An outdoor wall box for an electricity meter needs a rainproof roof that also carries the conduit hub. Depths run forward from the outside of the box's back, heights from the top edges of its walls.

- The box is 198 mm wide and 105 deep outside. The roof's outer face lies 2.4 above the wall edges. The building's wall is 4 behind the back.
- The removable cover is 1.2 thick and lies on the box's front. Its top edge, 197 wide, ends 6.6 below the wall edges and must be hidden by 4. It goes in tilted 6 degrees.
- The cover's side flanges end 11.6 below the wall edges and need 1 of lift.
- The hub is 79 square, centred 40 out, with four M5 screws on a 62 square that reach 5 below it. Its underside has a hollow 72 across and 3.5 deep. Its 40 throat is centred 29.5 out.
- Make 20,000 a year.

The roof has to lap the walls, hide the cover's top edge and keep water out under the hub. It is stamped and folded from 1.2 mm galvanised DX51D, with four skirts 13 deep that reach 10.6 below the wall edges. That hides the cover by 4 and leaves 1 above its side flanges. The skirts meet at the corners with gaps of 0.3. Above them the folds leave a notch 2.4 square in each corner of the roof. The front two drain ahead of the cover, but the rear two open over the wall edges, where rain could creep in: these two are filled with polyurethane sealant, down to the wall edges. That is done once the roof is on the box and painted, as the paint's oven would spoil the sealant. The model shows the steel alone.

The front skirt's inner face stands 2.6 in front of the box, so the 1.2 cover has 1.4 of play in which to tilt.

Under the hub, a drawn lip rises 2.5 round a 64 opening and stops water that creeps beneath the flange. It stays 1 below the hollow's roof. The throat reaches 10.5 + 20 = 30.5 from the opening's centre, inside its 32 radius.

The four screw collars are drawn inwards to give 2.6 of thread, about three turns. The bare sheet would give one and a half.

The part in build123d (millimetres):

```python
"""Cap, drawn upside down: z runs down from the roof's outer face, x forward from 1.2 behind the box's back."""

from build123d import *

ON = (Align.CENTER, Align.CENTER, Align.MIN)
M5 = 5
WIDTH = 198
T = 1.2
CAP_W, CAP_DEPTH, SKIRT, CORNER_GAP = WIDTH + 2 * T, 110, 13, 0.3
COLLAR_H = 1.4
HUB_OUT = 40
HUB_SCREWS = 62
LIP_D = 64
LIP_H = 2.5


def symmetric(half):
    return [(-y, z) for y, z in reversed(half)] + half


def bent(line, t, r=None):
    """Section of a sheet, t thick, with bends of inner radius r."""
    with BuildSketch() as section:
        with BuildLine():
            FilletPolyline(*line, radius=(r or t) + t / 2)
        trace(line_width=t)
    return section.sketch


def collar(d, h, t):
    Cylinder((d + t) / 2, t + h, align=ON)
    Cylinder(d / 2, t + h, align=ON, mode=Mode.SUBTRACT)


def tray_line(span, h, t=T):
    return symmetric([((span - t) / 2, t / 2), ((span - t) / 2, h)])


def tray(depth, width, h, t=T):
    """A pan with four folded flanges and notched corners; its back is at x = 0."""
    with BuildPart() as pan:
        with BuildSketch(Plane.YZ.offset(depth / 2)):
            add(bent(tray_line(width, h, t), t))
        extrude(amount=depth / 2 - 2 * t, both=True)
        with BuildSketch(Plane.XZ), Locations((depth / 2, 0)):
            add(bent(tray_line(depth, h, t), t))
        extrude(amount=width / 2 - 2 * t, both=True)
    return pan.part


with BuildPart() as cap:
    add(tray(CAP_DEPTH, CAP_W, SKIRT))
    with BuildSketch(Plane.XY.offset(2 * T)), Locations((CAP_DEPTH / 2, 0)):  # the skirts close the corners below the folds; sealant fills the rear notches above
        with GridLocations(CAP_DEPTH - T, 1, 2, 1):
            Rectangle(T, CAP_W)
        with GridLocations(1, CAP_W - T, 1, 2):
            Rectangle(CAP_DEPTH - 2 * (T + CORNER_GAP), T)
    extrude(amount=SKIRT - 2 * T)
    with Locations((HUB_OUT + T, 0)):
        with GridLocations(HUB_SCREWS, HUB_SCREWS, 2, 2):
            collar(M5, COLLAR_H, T)
        with Locations(Pos(Z=T) * Rot(X=180)):  # rain lip under the hub
            collar(LIP_D, LIP_H, T)

result = cap.part
```
